The insulating body of a shielded RJ45 jack, soldered flat on a circuit board. Datum: middle of the jack's front, on the board's top; y rearward, z up, mm.

- Plug, latch up: opening 11.9 × 6.8 from z 4.6. Latch slots 6.3 wide to z 13 and 4.06 wide to z 15; catch faces at y 2.4. The plug's shoulders stop at y 8.7.
- Eight contact springs at 1.02 pitch, pushed in from the front. Shanks 0.6 × 0.45, 0.72 over the barbs, leave rearward alternately at z 1.8 and 3.9. Their 0.45 wide tips push up at y 10.6, z 6.7 and must stay apart.
- A 0.2 metal shell outside, 16 × 16.2 × 16.5 overall, with a foot folded under the front, back to y 5.3. Two of its fingers, 3.5 wide about z 8, reach in along the mouth's sides to y 6.1 and press on the plug's screen; they need room to spring outward, 13.3 across.
- Board: 1.6 thick, two 3.2 holes at x ±5.715, y 9.5. Tuned copper near the centre line must not touch plastic.
- Load: 50 N pull on the latched plug; contacts carry 57 V.
- 480,000 a year.

- **Material:** PBT-GF30 V0, injection moulded. It is stiff enough to grip the springs, and V0 suits live contacts.
- **Parting:** the mould parts across the pegs at y 9.5. All rooms open to the front or the back, most with 0.6 degree draft, so no slides are needed.
- **Pegs:** hexagons 3.28 over their corners. The corners crush in the 3.2 holes and hold the jack for soldering. Under the 50 N pull each peg shears at 25 / 7 = 3.6 MPa.
- **Springs:** holes of 0.62 × 0.48 let the barbs bite 0.05 a side in a wall about 2.3 thick. Funnels lead the shanks in.
- **Tips:** a comb with teeth 0.44 wide leaves 0.58 for each 0.45 tip. A ledge above holds the tips down, so that they start preloaded.
- **Mouth:** 0.35 chamfers guide the plug.
- **Sole:** it stands 0.2 clear over a width of 8, which keeps plastic off the tuned copper.

CAD program (FreeCAD, mm):

```python
"""Jack housing. Here y points out of the jack's front, so the brief's y values are negative."""

import FreeCAD as App
import Part
from FreeCAD import Vector
from math import cos, radians, sin, tan

PEG_HOLE = 3.2
TAIL = 3
JACK_W, JACK_H, JACK_D, SHELL_T, DRAFT = 16, 16.2, 16.5, 0.2, 0.6
MOUTH_W, MOUTH_H, MOUTH_Z, LATCH_W, LEVER_W = 11.9, 6.8, 4.6, 6.3, 4.06  # IEC 60603-7 (RJ45)
CATCH_Y, STOP_Y, NOSE_Y, CATCH_Z, LATCH_Z = -2.4, -8.7, -11, 13, 15  # IEC 60603-7 (RJ45)
LEAD_IN, NOSE_Z = 0.35, 8.3  # the mouth's chamfer, and the floor of the room for the plug's nose
BAY_W, BAY_Z = 8.4, (1.15, 4.45)  # the springs' room
TOOTH_W, TOOTH_L, COMB_Y = 0.44, 1, -11.4  # a comb along the back and the roof keeps the springs' tips apart
LEDGE_Y, LEDGE_RAMP = -10.2, 0.8  # the comb's roof holds them down, preloaded
CORE_W, CORE_R, ANCHOR_Y, INNER_WALL = 12.6, 0.2, -14, 1.2
SOLE_ROOM = (8, 0.2)  # the sole stands clear of the board's tuned copper, which it would detune
PEG_D, PEG_X, PEG_Y = PEG_HOLE + 0.08, 5.715, -9.5  # hexagons whose corners crush; they take a plug's push and pull
FOOT_ROOM = 0.3
TOE_Y = -5.2
FLAP_Z = 5.3
TOUCH_W = 3.5
TOUCH_ROOM = (13.3, -6.5)
SPRING_T = 0.45
SPRING_PITCH = 1.02
SPRING_NOSE = (-1.8, 3.8)
SPRING_ANGLE = 18
SPRING_L = 9.3
SPRING_HOLE = (0.62, 0.48)
FUNNEL = 0.25
NEAR_ROW, FAR_ROW = (-17.6, 1.8), (-20.14, 3.9)  # y of the tails, and z where they leave the housing
PINS = [((i - 3.5) * SPRING_PITCH, *(FAR_ROW if i % 2 else NEAR_ROW)) for i in range(8)]
MOUTH_TOP = MOUTH_Z + MOUTH_H
MOUTH_MID = MOUTH_Z + MOUTH_H / 2


def step(point, length, angle):
    return point[0] + length * cos(radians(angle)), point[1] + length * sin(radians(angle))


def rounded(width, height, radius, z):
    """A rounded rectangle, centred on the z axis."""
    x, y = width / 2 - radius, height / 2 - radius
    arcs = [
        Part.makeCircle(radius, Vector(cx, cy, z), Vector(0, 0, 1), angle, angle + 90)
        for cx, cy, angle in [(x, y, 0), (-x, y, 90), (-x, -y, 180), (x, -y, 270)]
    ]
    edges = []
    for arc, following in zip(arcs, arcs[1:] + arcs[:1]):
        edges += [arc, Part.makeLine(arc.valueAt(arc.LastParameter), following.valueAt(following.FirstParameter))]
    return Part.Wire(edges)


def drafted(width, low, high, radius, start, end, draft):
    """A rounded block with its nominal size at y = start; it widens towards y = end by the draft angle."""
    grow = abs(end - start) * tan(radians(draft))
    near = rounded(width, high - low, radius, 0)
    far = rounded(width + 2 * grow, high - low + 2 * grow, radius + grow, start - end)
    block = Part.makeLoft([near, far], True, True)
    block.Placement = App.Placement(Vector(0, start, (low + high) / 2), App.Rotation(Vector(1, 0, 0), 90))
    return block


def slab(outline, half):
    """A y-z outline, extruded by half to each side of x = 0."""
    points = [Vector(-half, y, z) for y, z in outline]
    return Part.Face(Part.makePolygon(points + points[:1])).extrude(Vector(2 * half, 0, 0))


SPRING_TIP = step(SPRING_NOSE, SPRING_L, 180 - SPRING_ANGLE)
LEDGE_Z = step(SPRING_TIP, SPRING_T / 2, 90 - SPRING_ANGLE)[1]


def jack_cores(from_front):
    """The housing's rooms that open to its face, or to its back. Each has its nominal size at its deep end."""
    if from_front:
        rooms = [(MOUTH_W, MOUTH_Z, MOUTH_TOP, STOP_Y), (LATCH_W, MOUTH_MID, CATCH_Z, CATCH_Y), (LEVER_W, MOUTH_MID, LATCH_Z, CATCH_Y),
                 (BAY_W, *BAY_Z, ANCHOR_Y), (BAY_W - 0.2, BAY_Z[0] + 0.2, MOUTH_MID, STOP_Y - 0.2), (LATCH_W, NOSE_Z, MOUTH_TOP + 0.3, NOSE_Y),
                 (TOUCH_ROOM[0], MOUTH_MID - TOUCH_W / 2 - 0.1, MOUTH_MID + TOUCH_W / 2 + 0.1, TOUCH_ROOM[1]),
                 (JACK_W + 1, -1, FOOT_ROOM, TOE_Y - 0.4)]
    else:
        rooms = [(CORE_W, FLAP_Z, LATCH_Z - 0.1, COMB_Y - INNER_WALL), (LATCH_W, MOUTH_TOP - 0.1, LATCH_Z, CATCH_Y),
                 (CORE_W - 0.4, MOUTH_TOP + INNER_WALL, LATCH_Z, CATCH_Y)]
    mouth = 0 if from_front else -JACK_D
    cores = drafted(SOLE_ROOM[0], -1, SOLE_ROOM[1], CORE_R, PEG_Y, mouth, DRAFT)
    for width, low, high, deep in rooms:
        cores = cores.fuse(drafted(width, low, high, CORE_R, deep, mouth, DRAFT))
    if from_front:
        depth = SHELL_T + LEAD_IN
        for width, low, high, _ in rooms[:2]:  # lead-ins
            cores = cores.fuse(
                Part.makeWedge(-width / 2, -depth, low, low - depth, -width / 2 - depth,
                               width / 2, 0, high, high + depth, width / 2 + depth)
            )
        comb_room = slab(  # the comb's room, under its ledge
            [(STOP_Y, BAY_Z[1] - 0.2), (STOP_Y, LEDGE_Z + LEDGE_RAMP), (LEDGE_Y, LEDGE_Z), (COMB_Y, LEDGE_Z),
             (COMB_Y, BAY_Z[1] - 0.2)],
            4 * SPRING_PITCH - TOOTH_W / 2,
        )
        cores = cores.fuse(comb_room)
        tooth = slab(  # its teeth
            [(COMB_Y, BAY_Z[1] + 0.1), (COMB_Y + TOOTH_L, BAY_Z[1] + 0.2), (COMB_Y + TOOTH_L, LEDGE_Z - TOOTH_L),
             (STOP_Y - 0.3, LEDGE_Z - 0.2), (STOP_Y - 0.3, LEDGE_Z + LEDGE_RAMP), (COMB_Y, LEDGE_Z + LEDGE_RAMP)],
            TOOTH_W / 2,
        )
        for x, *_ in PINS[:-1]:
            cores = cores.cut(tooth.translated(Vector(x + SPRING_PITCH / 2, 0, 0)))
        half = SPRING_HOLE[1] / 2
        funnel = slab(  # funnels to the springs' holes
            [(0, half + FUNNEL), (-2 * FUNNEL, half), (-2 * FUNNEL, -half), (0, -half - FUNNEL)],
            SPRING_HOLE[0] / 2,
        )
        for x, _, z in PINS:
            cores = cores.fuse(funnel.translated(Vector(x, ANCHOR_Y, z)))
    return cores.removeSplitter()


parting = (JACK_W - 2 * SHELL_T, 0, JACK_H - SHELL_T, 0.4, PEG_Y)
corners = [Vector(*step((0, 0), PEG_D / 2, 60 * i), -TAIL) for i in range(6)]
peg = Part.Face(Part.makePolygon(corners + corners[:1])).extrude(Vector(0, 0, TAIL + 0.5))
peg = peg.makeChamfer(0.5, [edge for edge in peg.Edges if edge.BoundBox.ZMax < -TAIL + 0.1])
pegs = [peg.translated(Vector(x, PEG_Y, 0)) for x in (-PEG_X, PEG_X)]
spring_holes = [  # holes that grip the springs
    Part.makeBox(SPRING_HOLE[0], JACK_D, SPRING_HOLE[1],
                 Vector(x - SPRING_HOLE[0] / 2, ANCHOR_Y - JACK_D, z - SPRING_HOLE[1] / 2))
    for x, _, z in PINS
]
housing = (
    drafted(*parting, SHELL_T - JACK_D, -DRAFT)
    .fuse(drafted(*parting, -SHELL_T, -DRAFT))
    .fuse(pegs)
    .cut(jack_cores(True))
    .cut(jack_cores(False))
    .cut(spring_holes)
    .removeSplitter()
)

result = housing
Part.show(result)
```
